- Behind a lift-out spray table, something must close the gap to the cabinet's rear wall, hide the lines that cross there, and support the rear edge of table and filter.
- Datum: y back from the cabinet's front face, z up from the ground.
- It spans 940 mm between two bay walls and is welded to them and to the rear wall, whose inner face is at y = 917.
- Table: rear edge at y = 827.5, rim underside at z = 793. It needs at least 2 mm of play.
- Rearmost filter: underside at z = 793, rear edge at y = 825. Its rim, 12 mm wide, must lie fully on its support to seal.
- Side supports for the filters end at y = 795.
- Cable entries in both bay walls: 69 mm across, centred at y = 873, z = 885.
- A rear opening starts at z = 942 and must stay clear.
- Load: up to 200 N on the table. Glue mist. 200 a year.

One folded sheet can do all three jobs. A lip carries the filter and table rim, an upright closes the rear of the table well, and a top runs back to the rear wall. That takes two bends in 1.5 mm steel, which a press brake makes without special tools.

The lip's upper face lies at z = 793. It starts at y = 795, where the side supports end, so the filter's bearing continues without a step. It reaches 30 mm under the filter.

The upright's front face is at y = 831.5, 4 mm behind the table. The bend at its foot has an inner radius of 1.5 mm, so the flat of the lip ends at y = 830, and the table's rim has 2.5 mm of play before it climbs the bend. With the upright at y = 830, the flat would end at y = 828.5 and leave only 1 mm of play, 1 mm less than the table needs. Behind the upright, 84 mm remain to the rear wall. The 69 mm cable entries fit there with room on both sides.

The top is at z = 940, just under the rear opening and about 20 mm above the cable entries. With its ends and rear edge welded, the profile is far stiffer than 200 N requires.

The model, in OpenSCAD:

```openscad
// Rear ledge. Tubes and leads cross from pedestal to pedestal inside it; its lip carries the table and the last filter.

$fn = 96;

T = 1.5;  // cabinet sheet, and its inner bend radius
DEPTH = 920;
TABLE_Z = 835;
BAY = [-510, 430];  // left, right
BAY_W = BAY[1] - BAY[0];
BACK_Y = DEPTH - 2 * T;  // inner face of the rear wall
LEDGE_Y = 830;
LEDGE_Z = 940;
TABLE_FRONT = 45;
TABLE_T = 2;
TABLE_Y = (TABLE_FRONT + LEDGE_Y) / 2;
RIB_H = 40;
TABLE_FLANGE = TABLE_T + RIB_H;
FILTER_Z = TABLE_Z - TABLE_FLANGE;
LEDGE_L = 715;

// Points of a quarter turn, from angle a to angle b
function arc(centre, r, a, b) =
    let (n = $fn / 4)
    [for (i = [0:n]) let (w = a + (b - a) * i / n) centre + r * [cos(w), sin(w)]];

// The lip is flat as far as LEDGE_Y; the upright stands a bend radius behind it, so that the table's rim keeps its play
face = LEDGE_Y + T + T / 2;
lip = FILTER_Z - T / 2;
top = LEDGE_Z - T / 2;

// The section of the bent sheet, y and z; face, lip and top are its middle lines
module section() {
    front = TABLE_Y + LEDGE_L / 2;
    bend = T + T / 2;  // radius of the middle line
    low = [face - bend, lip + bend];
    high = [face + bend, top - bend];
    polygon(concat(
        [[front, lip + T / 2]],
        arc(low, T, -90, 0),
        arc(high, 2 * T, 180, 90),
        [[BACK_Y, top + T / 2], [BACK_Y, top - T / 2]],
        arc(high, T, 90, 180),
        arc(low, 2 * T, 0, -90),
        [[front, lip - T / 2]]
    ));
}

module ledge() {
    rotate([90, 0, 90])
        linear_extrude(height = BAY_W, center = true)
            section();
}

ledge();
```
